A removable steel panel guards the foot of a bottle elevator. It has three windows, and this part fills them so that a fitter can see the belt without opening the panel.

- Datum: the panel's middle. The windows lie between 440 mm left and right, from 103 mm below to 110 mm above.
- The panel is 1.21 mm stainless, with twelve 4.5 mm holes for M4 screws at (±410, 128), (±245, 128), (±458, 80), (±458, -74), (±410, -122) and (±130, -122).
- Room behind it: folded flanges 139.8 mm above and below the middle, latch clips from 481 mm out on both sides.
- Bottles may knock against it; the belt is slow.
- Temperature swings of 20 °C.
- 60 a year, in a shop with a laser but no moulding.

One sheet behind all three windows needs fewer edges and screws than three panes. At 940 x 272 mm it laps the windows by at least 26 mm, and clears the flanges by about 4 mm and the latch clips by 11 mm.

I use 5 mm clear acrylic because the laser cuts it with a clean edge, holes included. Polycarbonate is tougher but chars on the laser, and it would have to be sawn and drilled. With a slow belt and light bottles I accept the more brittle sheet.

Acrylic grows more than steel: over 458 mm from the middle, 20 °C gives 458 x 53e-6 x 20 = 0.5 mm. Holes of 4.5 mm in pane and panel alike would together leave an M4 screw 0.5 mm, and growth alone takes all of it. With holes misplaced by some 0.1 mm in each sheet, such a pane would be about 0.2 mm short of room, and the outer screws could bind and crack it. So the pane's twelve holes are 5 mm, which gives 0.25 + 0.5 = 0.75 mm for the 0.7 mm needed. Corners are rounded by 5 mm.

The model, in build123d:

```python
"""Stand pane."""

from functools import cache
from build123d import *

PANE = 5
PANE_ROOM = 0.5  # the pane's holes are so much wider than the panel's, because acrylic grows more than steel
CLEAR = {4: 4.5, 5: 5.5, 6: 6.6, 8: 9, 10: 11, 12: 13.5}
SIDES = (-1, 1)
STAND_X = (2008, 3105)
STAND_Z = (122, 450)
STAND_TUBE = 40
STAND_SPAN = STAND_X[1] - STAND_X[0] - STAND_TUBE
PANEL_GAP = 3
PANEL = (STAND_SPAN - 2 * PANEL_GAP, STAND_Z[1] - STAND_Z[0] - STAND_TUBE - 2 * PANEL_GAP)
PANEL_END_WINDOW = (440, 160, 305)
PANEL_SCREWS = [(side * x, z) for side in SIDES for x, z in ((410, 128), (245, 128), (458, 80), (458, -74), (410, -122), (130, -122))]


def pierced(shape, *patterns):
    """A sketch less round holes: each pattern is (diameter, points)."""
    with BuildSketch() as sketch:
        add(shape)
        for d, spots in patterns:
            with Locations(*[tuple(spot)[:2] for spot in spots]):
                Circle(d / 2, mode=Mode.SUBTRACT)
    return sketch.sketch


def flat(shape, gauge, *patterns):
    with BuildPart() as plate:
        extrude(pierced(shape, *patterns), gauge)
    return plate.part


@cache
def make_stand_pane():
    return flat(RectangleRounded(2 * PANEL_END_WINDOW[0] + 60, PANEL[1] - 10, 5), PANE, (CLEAR[4] + PANE_ROOM, PANEL_SCREWS))


result = make_stand_pane()
```
